We need a silver metal cover for a robot's forearm that leaves the mechanism visible from the front. It slides on from the hand's end before the hand is fitted. Heights are from the elbow axis, radii from the forearm's centre line.

- Two posts at the rear end at radius 37 mm, 44 down, and radius 34 mm, 114 down, with M3 threads.
- A carrier, 222 to 229 down, has four arms that end at radius 29.7 mm. Their M2.5 threads lie 33° either side of front and rear.
- The elbow folds forward by 100°. The upper arm there is 46 mm wide and 42 mm deep.
- Below the carrier, down to 265, the wrist turns within a radius of 26 mm and has to be covered at sides and rear. In front, a clear pane, 0.8 mm thick and glued inside the shell from 230 to 268 down, closes the slot against fingers.
- Visitors will take hold of it.

Yearly quantity: four, with left and right alike if possible.

The supports lie on a taper, so the shell is a plain cone that flat sheet can be rolled to: 40.1 mm outside radius at the elbow, shrinking 0.04 mm for each millimetre down. I use 5052-H32, 1.2 mm thick, cut by laser, rolled and brushed.

A slot down the whole front shows the mechanism and lets the elbow fold. It is 56 mm wide at 20 mm below the axis, where the 46 mm upper arm swings in, and narrows to little over 20 mm at the wrist. That leaves metal for the carrier's two front screws. Shell and slot are symmetric, so one pattern fits both arms.

An open cone would spread when gripped. Two M3 screws hold its back, and four M2.5 screws tie the narrow end to the carrier on both sides of the slot. The ends are cut in shallow curves, and the lower one stays below the 265 mm that must be covered.

The model, in FreeCAD:

```python
"""Forearm shell. Origin on the elbow axis; open down the front."""

import FreeCAD as App
import Part
from FreeCAD import Vector
from math import cos, radians, sin, tan

FOREARM = 280
CLEAR = {2.5: 2.9, 3: 3.4, 4: 4.5, 5: 5.5, 6: 6.6, 8: 9}  # ISO 273, medium
INLINE_END = -106
CROSS_Z = -36
CUFF_STEP = -222
CUFF_END = -229
CUFF_ANGLE = 57
SKIN = 1.2
FOREARM_CONE = (40.1, 0.04)
FOREARM_SLOT = [(46, 30), (36, 0), (28, -20), (20, -47), (17, -90), (13, -180), (10, -290)]  # half width, up
FOREARM_SIDE = [(-45, -262, 0), (-14, -278, 20), (45, -262, 0), (45, 2, 0), (0, 22, 25), (-45, -12, 0)]  # back, up, corner radius


def rounded(corners, x):
    """A face across x from corners (y, z, radius); with radius 0 the corner stays sharp."""
    points, marks, edges = [Vector(x, c[0], c[1]) for c in corners], [], []
    for k, (p, corner) in enumerate(zip(points, corners)):
        r = corner[2]
        if not r:
            marks.append((p, p, p))
            continue
        a = (points[k - 1] - p).normalize()
        b = (points[(k + 1) % len(points)] - p).normalize()
        half = a.getAngle(b) / 2
        marks.append((p + a * (r / tan(half)), p + (a + b).normalize() * (r / sin(half) - r), p + b * (r / tan(half))))
    for corner, (start, middle, end), following in zip(corners, marks, marks[1:] + marks[:1]):
        if corner[2]:
            edges.append(Part.Arc(start, middle, end).toShape())
        if (following[0] - end).Length > 1e-6:
            edges.append(Part.LineSegment(end, following[0]).toShape())
    return Part.Face(Part.Wire(edges))


def curved(*runs):
    """A face on the XZ plane bounded by a smooth curve through each run of points, and by straight lines between the runs."""
    runs = [[Vector(u, 0, v) for u, v in run] for run in runs]
    edges = []
    for run, following in zip(runs, runs[1:] + runs[:1]):
        curve = Part.BSplineCurve()
        curve.interpolate(run)
        edges.append(curve.toShape())
        edges.append(Part.LineSegment(run[-1], following[0]).toShape())
    return Part.Face(Part.Wire(edges))


def other_half(run):
    return [(-u, v) for u, v in run[::-1]]


def cone_r(cone, z):
    return cone[0] + cone[1] * z


def drill(cone, d, depth, places, lift=0.1, above=0.8):
    """Radial cutters for holes in a shell, at places (z, angle from +x)."""
    cutters = []
    for z, angle in places:
        way = Vector(cos(radians(angle)), sin(radians(angle)), 0)
        base = way * (cone_r(cone, z) + lift - depth) + Vector(0, 0, z)
        cutters.append(Part.makeCylinder(d / 2, depth + above, base, way))
    return cutters


def cone_face(cone, z0, z1, start, sweep):
    line = Part.makeLine(Vector(cone_r(cone, z0), 0, z0), Vector(cone_r(cone, z1), 0, z1))
    line.rotate(Vector(0, 0, 0), Vector(0, 0, 1), start)
    return line.revolve(Vector(0, 0, 0), Vector(0, 0, 1), sweep)


def largest(shape):
    return max(shape.Faces, key=lambda f: f.Area)


def sheet_behind(face, t, inside):
    """Sheet of thickness t on that side of a face where the point inside lies; its edges are square to the face."""
    u0, u1, v0, v1 = face.ParameterRange
    u, v = (u0 + u1) / 2, (v0 + v1) / 2
    inward = face.normalAt(u, v).dot(inside - face.valueAt(u, v)) > 0
    return Part.Shell([face]).makeOffsetShape(t if inward else -t, 1e-4, fill=True)


FOREARM_SHELL_SCREWS = [(CROSS_Z - 8, 90), (INLINE_END - 8, 90)]
CUFF_ARMS = [s * a for s in (-1, 1) for a in (CUFF_ANGLE, 180 - CUFF_ANGLE)]
CUFF_SCREWS = [((CUFF_STEP + CUFF_END) / 2, a) for a in CUFF_ARMS]

side = rounded(FOREARM_SIDE, -60).extrude(Vector(120, 0, 0))
slot = curved(FOREARM_SLOT, other_half(FOREARM_SLOT)).extrude(Vector(0, -60, 0))

surface = cone_face(FOREARM_CONE, -FOREARM, 25, -85, 350)
surface = largest(surface.common(side))
surface = largest(surface.cut(slot))
shell = sheet_behind(surface, SKIN, Vector(0, 0, (25 - FOREARM) / 2))

# Clearance holes
holes = drill(FOREARM_CONE, CLEAR[3], 6.5, FOREARM_SHELL_SCREWS)
holes += drill(FOREARM_CONE, CLEAR[2.5], 6.5, CUFF_SCREWS)
shell = shell.cut(holes)

result = shell
Part.show(result)
```
